- Hand-turned lock for a drone's folding arm. Screwed home, it closes an open trough round the arm's tube and takes out all play; released, it slides along the tube.
- Distances run outward from the fold axis.
- Trough: M35 × 1.5 outside from 16 to 39 mm, covering a little over half the round. Then a nose tapering from 33 to 31.6 mm, ending at 51 mm. Its bore has 0.2 mm of play on the tube.
- Tube: 30 mm outside, free as far as a clamp at 243 mm.
- Folded, another 30 mm tube runs parallel, 38 mm from axis to axis, and carries the same sleeve. It comes from the opposite way; the two fold axes are 258 mm apart along the tubes.
- Folded, a clip 12 mm wide grips each tube, at 99 mm on a rear arm and 159 mm on a front one. The sleeve parks at 151 to 189 mm on a rear arm and at 109 to 147 mm on a front one.
- The locked joint holds 38 N m.
- It mustn't loosen in vibration, nor wander when parked.
- Used with gloves, in rain.
- 600 a year.

Grip is needed all round, and at 600 a year a fluted 6063-T6 extrusion gives it without milling. Pieces are sawn off, bored and threaded, then anodised.

Outside it is 40 mm, with 28 flutes and one thumb rib 7 mm wide. The rib's corners reach a radius of 22.6 mm; the neighbouring tube leaves 23. A released sleeve can tip on its 5 mm guide, though, by about 1.7 mm at the threaded end, so it is parked with the rib turned away from that tube. Two sleeves abreast would take 40 mm and have 38: they park one past the other, 2 mm apart.

Inside, 18 mm of thread engages, which takes 12 turns. Behind it a cone matches the trough's nose. It touches with 3 mm of travel to spare, and those 3 mm can close the nose by 0.175 mm a side, more than the 0.1 mm of play.

The last 5 mm are bored 30.3 mm and guide the sleeve on the tube. A groove of 32.5 mm there holds an O-ring with a 1.5 mm cord. The tube squeezes it by 0.25 mm, or 17%, and its friction keeps the sleeve parked, and tight when locked. The far end is tapered outside.

CAD program (build123d, mm):

```python
"""Lock sleeve. z runs outward along the tube from the sleeve's threaded end, which stands 21 mm from the fold axis when the cone touches.
The ROOT_ sizes are the trough's, and run from the fold axis."""

import math
from functools import cache
from build123d import *

LOCK_D = 35
ROOT_END = 51
ROOT_THREAD = (16, 39)
NOSE_D = (33, 31.6)
SLEEVE_D, SLEEVE_L, SLEEVE_GRIP, SLEEVE_TIP, SLEEVE_BORE = 40, 38, 29, 33.6, 30.3
FLUTES, FLUTE_R, FLUTE_DEPTH = 30, 1.3, 0.7
THUMB_W, THUMB_R, THUMB_L = 7, 22.5, 19
SLEEVE_THREAD, SLEEVE_SEAT, TAKE_UP = 16, 33, 3  # the cone seats with TAKE_UP of thread to spare
RING_BORE, RING_CORD, RING_AT, RING_GROOVE = 29.5, 1.5, 35.3, 2
DOWN = (Align.CENTER, Align.CENTER, Align.MAX)
X, Y, Z = Vector(1, 0, 0), Vector(0, 1, 0), Vector(0, 0, 1)


def facing(way, points):
    return [Plane(point, z_dir=way).location for point in points]


def outline(points, plane=Plane.XY, rounded=0, corners=None):
    """A polygon, with all its corners, or the numbered ones, rounded."""
    with BuildSketch(plane) as sketch:
        Polygon(*points, align=None)
        if rounded:
            chosen = points if corners is None else [points[k] for k in corners]
            fillet([v for v in sketch.vertices() if any(math.dist((v.X, v.Y), p) < 0.01 for p in chosen)], rounded)
    return sketch.sketch


def spin(profile, axis=Axis.Z, mode=Mode.ADD):
    """Revolves a half section, given as (radius, place along the axis)."""
    radial = X if axis.direction != X else Y
    revolve(outline(profile, Plane((0, 0, 0), x_dir=radial, z_dir=radial.cross(axis.direction))), axis, mode=mode)


def bore(d, depth, way, points):
    """Holes into a face that looks along way."""
    with Locations(*facing(way, points)):
        Cylinder(d / 2, depth, align=DOWN, mode=Mode.SUBTRACT)


def fluted_section(thumb):
    """The extrusion that sleeves are turned from."""
    with BuildSketch() as section:
        Circle(SLEEVE_D / 2)
        with PolarLocations(SLEEVE_D / 2 + FLUTE_R - FLUTE_DEPTH, FLUTES, 180 / FLUTES):
            Circle(FLUTE_R, mode=Mode.SUBTRACT)
        if thumb:
            RectangleRounded(THUMB_R, THUMB_W, 1, align=(Align.MIN, Align.CENTER))
    return section.sketch


SLEEVE_CONE = [(SLEEVE_D / 2 + 0.05, SLEEVE_GRIP), (SLEEVE_TIP / 2, SLEEVE_L)]
SLEEVE_OUTSIDE = [(THUMB_R + 1, 0), (THUMB_R + 1, THUMB_L - 2), (SLEEVE_D / 2 + 0.05, THUMB_L), *SLEEVE_CONE]
CONE_GRIP = TAKE_UP * (NOSE_D[0] - NOSE_D[1]) / 2 / (ROOT_END - ROOT_THREAD[1])
SLEEVE_INSIDE = [(LOCK_D / 2 + 0.5, 0), (LOCK_D / 2, 0.5), (LOCK_D / 2, SLEEVE_THREAD + 5), (NOSE_D[0] / 2 - CONE_GRIP, SLEEVE_THREAD + 5), (NOSE_D[1] / 2 - CONE_GRIP, SLEEVE_SEAT), (SLEEVE_BORE / 2, SLEEVE_SEAT), (SLEEVE_BORE / 2, SLEEVE_L)]


def sleeve(thumb, inside):
    with BuildPart() as nut:
        extrude(fluted_section(thumb), SLEEVE_L)
        spin([(0, 0), *SLEEVE_OUTSIDE, (0, SLEEVE_L)], mode=Mode.INTERSECT)
        spin([(0, 0), *inside, (0, SLEEVE_L)], mode=Mode.SUBTRACT)
        bore(RING_BORE + 2 * RING_CORD, RING_GROOVE, Z, [(0, 0, RING_AT + RING_GROOVE / 2)])  # an O-ring on the tube keeps it from shaking loose
    return nut.part


@cache
def make_lock_sleeve():
    """Screws over the root's trough; its cone squeezes the trough onto the tube."""
    return sleeve(True, SLEEVE_INSIDE)


result = make_lock_sleeve()
```
